Two gear shafts in a robot's wrist each run in a pair of taper roller bearings, deep in an aluminium housing. This part clamps the bearings' outer rings from behind. It also parts the wrist's oil from a greased gear room. Depths run inwards from the housing's rear face.

- Housing bore: 35 mm H7. The first outer ring begins at 84 mm.
- A flat steel plate on the rear face presses the part in.
- Tail bearing 12 × 28 × 8 mm, flush with the rear face; it must be free to float endways.
- Lip seal 14 × 26 × 7 mm on the 14 mm shaft, just inside the tail bearing.
- A lock nut, 25 mm outside, turns on the shaft between 77 and 82 mm.
- The first bearing's rollers and cage turn too, and reach out of its outer ring: 30.4 mm across at 84 mm, narrowing to 22 mm at 82 mm.
- Oil must not creep past the outside either.
- Thrust up to 4.2 kN. The wrist may warm by 40 K.
- Two per arm, 4,000 a year.

Warmth decides the material. Over 84 mm and 40 K a steel sleeve would grow 0.04 mm less than the housing, and the bearings would come loose. Aluminium grows with the housing. I make the sleeve 84.04 mm long, so it stands 0.04 mm proud and the plate clamps it. The steel outer rings and the spacer between them, 40 mm in all, still grow 0.02 mm less than the housing, so 0.02 mm is left when warm. The width of each ring may vary by 0.1 mm, which is more than that. So the front end must be left 0.3 mm long, and faced at assembly to the depth measured in its own housing plus 0.04 mm. The model doesn't have this extra length yet: it is still 84.04 mm long.

The outside is 34.97 mm, a sliding fit. A 29 mm bore over most of the length clears the lock nut by 2 mm and leaves a 3 mm wall: 4.2 kN on 300 mm² is 14 MPa.

At the front end that bore would foul the first bearing: its mouth would be 30 mm at the chamfer, 0.4 mm less than the rollers and cage that turn there. So the last 3 mm are bored out to 32 mm, with the inner edge only deburred. That clears them by 0.8 mm all round, and the rim still bears on 100 mm² of the outer ring: 42 MPa, which the aluminium carries easily.

At the rear, a 28 mm seat 8.2 mm deep gives the tail bearing 0.2 mm of end play. Behind it follow the 26 mm seal seat and a lip of 23 mm bore, against which the seal stops. An O-ring outside, in a groove 1.2 mm below the housing bore, closes the other path.

Outside, groove and both seats are turned in one chucking, so they run true. The long bore is turned from the other end.

The part in FreeCAD (millimetres):

```python
"""Pinion sleeve. Of aluminium, so that it grows with the housing and stays clamped when the wrist is warm."""

import FreeCAD as App
import Part
from FreeCAD import Vector

LEAD = 0.5  # lead-in chamfer of seats and shaft ends
NIP = 0.04

PAIR_OUTSIDE, PAIR_CUP, PAIR_SPACER = 35, 10, 20  # a matched pair of taper roller bearings, back to back; spacer lies between the cups
FOREARM_END = 650
PINION_FLOOR = 774
PAIR_BACK = PINION_FLOOR - 2 * PAIR_CUP - PAIR_SPACER

SLEEVE_LENGTH = PAIR_BACK - FOREARM_END + NIP  # it carries the pinion's tail bearing, and the retainer clamps the cups through it
TAIL_SEAT = 8.2  # the tail bearing floats in it
PINION_SEAL, PINION_SEAL_STOP, SLEEVE_WAIST = (14, 26, 7), 17, 19  # a lip seal inside the sleeve and an O-ring outside keep the wrist's oil from the spur gears
SLEEVE_RING_AT = 13
SLEEVE_GROOVE = (32.6, 2)
SLEEVE_MOUTH = (32, 3)  # diameter and depth; the first bearing's rollers and cage turn in it

outside = PAIR_OUTSIDE - 0.03
root, width = SLEEVE_GROOVE
mouth, mouth_depth = SLEEVE_MOUTH

# The half section, as (diameter, z)
PINION_SLEEVE = [
    (28, LEAD),
    (28 + 2 * LEAD, 0),
    (outside - 2 * LEAD, 0),
    (outside, LEAD),
    (outside, SLEEVE_RING_AT - width / 2),
    (root, SLEEVE_RING_AT - width / 2),
    (root, SLEEVE_RING_AT + width / 2),
    (outside, SLEEVE_RING_AT + width / 2),
    (outside, SLEEVE_LENGTH - LEAD),
    (outside - 2 * LEAD, SLEEVE_LENGTH),
    (mouth, SLEEVE_LENGTH),  # its edge has no chamfer, so that the rim stays wide
    (mouth, SLEEVE_LENGTH - mouth_depth),
    (29, SLEEVE_LENGTH - mouth_depth),
    (29, SLEEVE_WAIST + 3),
    (23, SLEEVE_WAIST),
    (23, PINION_SEAL_STOP + LEAD),
    (23 + 2 * LEAD, PINION_SEAL_STOP),
    (PINION_SEAL[1], PINION_SEAL_STOP),
    (PINION_SEAL[1], TAIL_SEAT + 1),
    (PINION_SEAL[1] + 0.8, TAIL_SEAT),
    (28, TAIL_SEAT),
]

points = [Vector(diameter / 2, 0, z) for diameter, z in PINION_SLEEVE]
section = Part.Face(Part.makePolygon(points + points[:1]))
sleeve = section.revolve(Vector(0, 0, 0), Vector(0, 0, 1), 360)

result = sleeve
Part.show(result)
```
